The end plate closes a prosthetic forearm and is its only connection to the wearer's socket. Everything the hand feels goes through it: up to 10.5 N m of bending, from a push on a fingertip and the arm's own weight.

Datum: plate centre; x toward the back of the hand.
- Below: a flat socket adapter with four M4 screws on a 54 mm circle at 40°, 140°, 220° and 320°. Nothing may stand proud of this face.
- Above: the forearm frame, with M3 threads at x −4 and 12, y ±23.
- Above: the casing stands on the plate's rim from radius 29.8 outward, at the palm and back sides. Its wall surrounds the plate at radius 32.2.
- Above: two small circuit boards on 3 mm spacers, held by M3 screws at x ±18.5, y ±11.
- The wearer's 3.5 mm electrode plug enters from below at x −18.5, y 0. Its jack, 6 mm in diameter, hangs from the circuit board there and reaches 3 mm into the plate.

Dry indoor use; 5 a year.

Bending of 10.5 N m pulls on two M4 screws across 34.7 mm: about 150 N each. A printed plate would need inserts at the most loaded joint of the arm. Aluminium 5052 takes the threads directly. At 4 mm thick it gives each M4 screw 4 mm of engagement, where 150 N shears the thread at about 6 MPa.

The plate is flat, so it is laser cut as a disc and then drilled and tapped in a jig, with no other tooling to pay for. A radius of 31.6 mm leaves 0.6 mm to the casing wall and 1.8 mm of rim for the casing to stand on.

The frame's screws enter from below and are countersunk, so the adapter lies flat. An 8 mm hole leaves 1 mm all round the electrode jack, which ends 1 mm inside the lower face. The boards' screws have tapped holes, as there is no room for nuts on the adapter side.

The model, in CadQuery:

```python
"""End plate."""

from math import cos, radians, sin
import cadquery as cq

M3_CLEAR = 3.4
M3_SINK = 6.8
END_R, END_T, END_SCREWS, ADAPTER_PCD = 31.6, 4, [(x, y) for x in (-4, 12) for y in (-23, 23)], 54
MODULE_X = 18.5
MODULE_SCREW = 11
ELECTRODE_HOLE = 8


def polar(r, angle):
    return r * cos(radians(angle)), r * sin(radians(angle))


MODULE_SCREWS = [(x * MODULE_X, y * MODULE_SCREW) for x in (1, -1) for y in (-1, 1)]
ADAPTER_SCREWS = [polar(ADAPTER_PCD / 2, a) for a in (40, 140, 220, 320)]

plate = (
    cq.Workplane("XY")
    .circle(END_R)
    .extrude(END_T)
    .faces("<Z")
    .workplane(origin=(0, 0, 0))
    .pushPoints(END_SCREWS)
    .cskHole(M3_CLEAR, M3_SINK, 90)
    .faces(">Z")
    .workplane(origin=(0, 0, 0))
    .pushPoints(MODULE_SCREWS)
    .hole(3)
    .pushPoints(ADAPTER_SCREWS)  # M4, for the adapter of the wearer's socket
    .hole(4)
    .pushPoints([(-MODULE_X, 0)])
    .hole(ELECTRODE_HOLE)
)

result = plate
```
